- Function: holds an encoder board at a set distance from a code wheel on a motor's tail, and keeps dust out.
- Datum: the motor's rear face, on its axis; distances run away from the motor. Seen from the motor, x runs to the right and y up.
- Motor: 28 mm square, with a boss 16 mm in diameter and 1.2 mm high. M2.5 threads at (11, 11) and (−11, −11).
- Wheel: 24 mm in diameter, disc from 5.5 to 6 mm. A hex key must reach its set screw at 3.6 mm, from the −x side.
- Board: 1.6 mm thick, its near face at 9.6 mm, with 1.7 mm locating holes at (−11, 11) and (−6.5, −12). A 1.5 mm cap flange with the same holes lies on it.
- Outline: within 29 mm square.
- Heat: about 80 °C beside the motor.
- Quantity per year: 4,000.

The board's distance must hold while the motor is hot, so the frame is moulded in glass-filled PBT, which stays stiff at 80 °C.

It is a 28 mm square box, 9.6 mm high, open toward the board. Walls and floor are 1.2 mm. That leaves 0.8 mm between wheel and walls, and the floor has a 16.2 mm hole to clear the motor's boss.

Posts in two corners surround the screws and support the board, so tightening does not bend it. Two pegs, 1.5 mm in diameter, locate the board. They are 2.8 mm long and pass through it into the cap, but stop 0.3 mm short of the cap's outer face. Their uneven positions allow the board only one way round.

A 3 mm hole in one wall admits the hex key; a side pin in the mould forms it, and a push-in plug shuts it afterwards. The other surfaces are drawn straight, with 0.5° of draft on the walls.

The model, in build123d:

```python
"""Encoder base. A frame round the code wheel; z = 0 carries the board, and its floor lies on the motor."""

from build123d import *

MOTOR_W = 28
MOTOR_CLEAR = 2.7
TAIL_BOSS_D = 16
ENCODER_BOLT_UV, ENCODER_R, ENCODER_WALL, ENCODER_BASE_L, ROOT_R = 11, 3, 1.2, 9.6, 0.5
PEGS, PEG_D, PEG_POST_D, PEG_L = ((-11, 11), (-6.5, -12)), 1.5, 3, 2.8
WHEEL_RISE = 3.6
WHEEL_SCREW_AT, KEY_HOLE = 2.4, 3
COVER_DRAFT = 1
FLOOR_DRAFT = 0.5
UP = (Align.CENTER, Align.CENTER, Align.MIN)
DOWN = (Align.CENTER, Align.CENTER, Align.MAX)
ENCODER_BOLTS = [(side * ENCODER_BOLT_UV, side * ENCODER_BOLT_UV) for side in (-1, 1)]


def key_hole():
    """The way for the hex key through the encoder's wall to the code wheel's set screw."""
    with BuildPart() as hole:
        with Locations((2 * ENCODER_WALL - MOTOR_W / 2, 0, WHEEL_RISE + WHEEL_SCREW_AT)):
            Cylinder(KEY_HOLE / 2, MOTOR_W, rotation=(0, -90, 0), align=UP)
    return hole.part


floor = ENCODER_BASE_L - ENCODER_WALL
with BuildPart() as base:
    with BuildSketch():
        RectangleRounded(MOTOR_W, MOTOR_W, ENCODER_R)
    extrude(amount=ENCODER_BASE_L, taper=FLOOR_DRAFT)
    with BuildSketch():
        RectangleRounded(MOTOR_W - 2 * ENCODER_WALL, MOTOR_W - 2 * ENCODER_WALL, ENCODER_R - ENCODER_WALL)
    extrude(amount=floor, taper=FLOOR_DRAFT, mode=Mode.SUBTRACT)
    fillet(base.faces().filter_by(Plane.XY).sort_by(Axis.Z)[1].edges(), ROOT_R)
    with BuildSketch():
        with Locations(*ENCODER_BOLTS):
            Circle(ENCODER_R - 0.5)
        with Locations(PEGS[0]):
            Circle(ENCODER_R - 1)
        with Locations(PEGS[1]):
            Circle(PEG_POST_D / 2 - 0.3)
    extrude(amount=floor, taper=-FLOOR_DRAFT)
    with Locations(*PEGS):
        Cylinder(PEG_D / 2, PEG_L, align=DOWN)
    Hole(TAIL_BOSS_D / 2 + 0.1)
    with BuildSketch(), Locations(*ENCODER_BOLTS):
        Circle(MOTOR_CLEAR / 2 + 0.2)
    extrude(amount=ENCODER_BASE_L, taper=COVER_DRAFT, mode=Mode.SUBTRACT)
    add(key_hole(), mode=Mode.SUBTRACT)

result = base.part
```
